The rear half of a centrifugal fan impeller is needed: the plate that closes the air passages behind and carries seven blades. The blades arrive moulded on the front half. Heights are from the back of the rim.

- Steel hub: a flange 1.5 mm thick, flat on top at height 15.5 near radius 48, then falling outward at 21.5° to radius 59. It has fourteen 2.5 mm holes at radius 55.
- Blades: seven at equal pitch, each curved to a radius of about 120 mm. Each foot is a tongue 2.2 mm high and 64 mm long, from about radius 55 to 85. It is about 2.2 mm thick at its inner end and 1.4 at its outer end. The tongue tips lie on a 21.5° cone at height 0.8 at radius 90.
- Fixed housing fins behind reach height 8 out to radius 49.5.
- 0.33 N m, 4,400 rpm, tested at 5,280.
- Impeller no more than 200 mm across.
- Moulds open along the axis.
- Annual quantity 50,000.

The plate must grip the hub and take seven blades permanently. I mould it round the hub's flange in PA6-GF30, which fills the fourteen holes and needs no screws. The blades are welded in by ultrasound.

The plate is a 21.5° cone, 180 mm across and 2.4 mm thick, thinning to 1.6 mm at the rim. Round the flange it is 4.5 mm thick, steel included, out to radius 60, and it comes down to 2.4 mm by radius 65. It follows both the flange and the blade feet.

Under each blade a root rises 1.4 mm, with a groove in it. The groove is 0.15 mm narrower than the tongue on each flank, and this is the plastic that melts. It runs 0.4 mm deeper than the tongue, to hold the flash. Because of the raised root, about 1.3 mm of plate still remains under the groove. Fillets of 0.9 mm blend the roots into the plate.

Where a groove crosses the steel flange only about 0.8 mm of plastic covers it, which the overspeed test must prove. The underside stays more than 4 mm above the fins.

The part in CadQuery (millimetres):

```python
"""Wheel."""

from math import atan2, cos, degrees, hypot, radians, tan
import cadquery as cq

WHEEL_R = 90
EYE_Z = 62
OUTLET_Z = 37
PLATE_T, PLATE_EDGE, PLATE_BORE_R, DISH = 2.6, 1.6, 51, 21.5
BLADES, FIRST_BLADE, STAGGER = 7, 23.5, 38
PRESSURE_CENTRE, PRESSURE_R, SUCTION_CENTRE, SUCTION_R = (-8.7, 68.6), 120.1, (-8.2, 69.8), 119.1  # the blade's two faces
NOSE_X = 31.4
TAIL_SET, ROOT_BLEND, ROOT_H, ROOT_LIP = 0.5, 0.9, 1.4, 0.6
TONGUE_ARC = (-69, -38.5)
TONGUE_H = 2.2
WELD_BITE, FLASH_ROOM, GROOVE_OVERRUN = 0.15, 0.4, 0.2  # on each flank, under the tongue, degrees past its ends
DRAFT = 0.6  # on moulded walls
HUB_T, HUB_TOP, HUB_FOOT, HUB_FLAT_Z, HUB_FLAT_R, HUB_BEND = 1.5, 38, 20.5, 15.5, (46.5, 49.5), 4
HUB_R, HUB_GRIP, HUB_COVER = 59, 0.08, 1.3  # buried flange, press fit on the motor's rotor cup, plastic under the flange
KEY_HOLES, KEY_D, KEY_R = 14, 2.5, 55
CUP_R = 36
CUP_SEAT_R = 35.8
SKIM = 0.2
SLEEVE_R = CUP_SEAT_R - SKIM + HUB_T

ORIGIN, X, Y, Z = (0, 0, 0), (1, 0, 0), (0, 1, 0), (0, 0, 1)


def lean(height, angle):
    return height * tan(radians(angle))


def section(*corners):
    """An outline through corners, as a rule (radius, height); a third number rounds that corner."""
    points = [c[:2] for c in corners]
    outline = cq.Sketch().polygon(points + points[:1])
    for u, v, radius in (c for c in corners if len(c) == 3):
        outline = outline.vertices(cq.selectors.NearestToPointSelector((u, v, 0))).fillet(radius).reset()
    return outline


def turned(outline, plane="XZ"):
    """An outline revolved about the wheel's axis."""
    return cq.Workplane(plane).placeSketch(outline).revolve(360, (0, 0, 0), (0, 1, 0))


def plate_z(r):
    """Height of the dished back plate's air side."""
    return PLATE_EDGE + lean(WHEEL_R - r, DISH)


def dish(height):
    """All that lies under a cone so high above the back plate's air side."""
    return turned(section((0, -1), (WHEEL_R, -1), (WHEEL_R, PLATE_EDGE + height), (CUP_R, plate_z(CUP_R) + height),
                          (0, plate_z(CUP_R) + height)), "YZ")


def on_dish(edge):
    """Whether this is a long curved edge on the back plate's air side."""
    middle = edge.positionAt(0.5)
    return (edge.geomType() == "BSPLINE" and edge.Length() > 10
            and abs(middle.z - plate_z(hypot(middle.x, middle.y))) < 0.01)


def around(part, count, first=0):
    """Copies of a part, evenly spaced about the wheel's axis."""
    return cq.Workplane().newObject([part.val().rotate(ORIGIN, Z, first + n * 360 / count) for n in range(count)])


def each_blade(part):
    return around(part, BLADES, FIRST_BLADE)


def blade_face(centre, radius, draft):
    """The leaning cylinder that one face of a blade lies on."""
    return (
        cq.Workplane()
        .cylinder(3 * EYE_Z, radius)
        .rotate(ORIGIN, X, draft)
        .rotate(ORIGIN, Z, STAGGER)
        .translate((*centre, 0))
    )


def vane(grow=0):
    """What lies between a blade's two faces, each moved out by grow. It is drafted toward the back plate."""
    tail, slope = WHEEL_R - TAIL_SET, lean(EYE_Z / 2, DRAFT)
    wall = cq.Solid.makeCone(tail - slope, tail + slope, EYE_Z, angleDegrees=120)
    return (
        cq.Workplane(obj=wall)
        .rotate(ORIGIN, Z, -90)
        .intersect(blade_face(PRESSURE_CENTRE, PRESSURE_R + grow, DRAFT))
        .cut(blade_face(SUCTION_CENTRE, SUCTION_R - grow, -DRAFT))
    )


def seam(overrun=0):
    """The stretch of a blade's root that is welded."""
    start, end = TONGUE_ARC[0] - overrun, TONGUE_ARC[1] + overrun
    return (
        cq.Workplane()
        .cylinder(OUTLET_Z, 2 * WHEEL_R, angle=end - start, centered=(True, True, False))
        .rotate(ORIGIN, Z, start)
        .translate((*PRESSURE_CENTRE, 0))
    )


def flange_z(r):
    return HUB_FLAT_Z - lean(r - HUB_FLAT_R[1], DISH)


def hub_wall():
    """The hub ring's section: sleeve, cone, flat, and a flange that follows the back plate."""
    cone = degrees(atan2(HUB_FOOT - HUB_FLAT_Z, HUB_FLAT_R[0] - SLEEVE_R))
    return section(
        (SLEEVE_R, HUB_TOP),
        (SLEEVE_R, HUB_FOOT, HUB_BEND),
        (HUB_FLAT_R[0], HUB_FLAT_Z, HUB_BEND),
        (HUB_FLAT_R[1], HUB_FLAT_Z, HUB_BEND),
        (HUB_R, flange_z(HUB_R)),
        # back along the underside
        (HUB_R, flange_z(HUB_R) - HUB_T / cos(radians(DISH))),
        (HUB_FLAT_R[1] - lean(HUB_T, DISH / 2), HUB_FLAT_Z - HUB_T, HUB_BEND - HUB_T),
        (HUB_FLAT_R[0] - lean(HUB_T, cone / 2), HUB_FLAT_Z - HUB_T, HUB_BEND + HUB_T),
        (SLEEVE_R - HUB_T, HUB_FOOT - lean(HUB_T, 45 - cone / 2), HUB_BEND + HUB_T),
        (SLEEVE_R - HUB_T, HUB_TOP),
    )


def make_hub_ring():
    """Its flange lies buried in the back plate, which is keyed through the holes."""
    key = (
        cq.Workplane()
        .cylinder(3 * HUB_T, KEY_D / 2)
        .rotate(ORIGIN, Y, DISH)
        .translate((KEY_R, 0, flange_z(KEY_R)))
    )
    return (
        turned(hub_wall())
        .cut(cq.Workplane().cylinder(2 * EYE_Z, CUP_SEAT_R - HUB_GRIP / 2))
        .cut(around(key, KEY_HOLES))
    )


def wheel_form():
    """The back plate with a grooved root for each blade, before the hub ring takes its room."""
    lip, under = sum(HUB_FLAT_R) / 2, HUB_T + HUB_COVER
    heel = WHEEL_R - (PLATE_T - PLATE_EDGE) / tan(radians(DISH))
    behind_nose = (
        cq.Workplane("YZ", origin=(NOSE_X + 2 * ROOT_LIP, 0, 0))
        .rect(4 * WHEEL_R, 4 * WHEEL_R)
        .extrude(WHEEL_R)
    )
    root = vane(ROOT_LIP).intersect(dish(ROOT_H)).intersect(behind_nose).cut(dish(-1))
    groove = vane(-WELD_BITE).intersect(seam(GROOVE_OVERRUN)).cut(dish(ROOT_H - TONGUE_H - FLASH_ROOM))
    plate = turned(section(
        (PLATE_BORE_R, plate_z(PLATE_BORE_R)), (PLATE_BORE_R, HUB_FLAT_Z - 1), (lip, HUB_FLAT_Z - 1),
        (lip, HUB_FLAT_Z - under), *((r, flange_z(r) - under) for r in (HUB_FLAT_R[1], HUB_R + 1)),
        (HUB_R + 6, plate_z(HUB_R + 6) - PLATE_T), (heel, 0), (WHEEL_R, 0), (WHEEL_R, PLATE_EDGE)))
    return (
        plate.union(each_blade(root))
        .edges().filter(on_dish).fillet(ROOT_BLEND)
        .cut(each_blade(groove))
    )


result = wheel_form().cut(make_hub_ring())
```
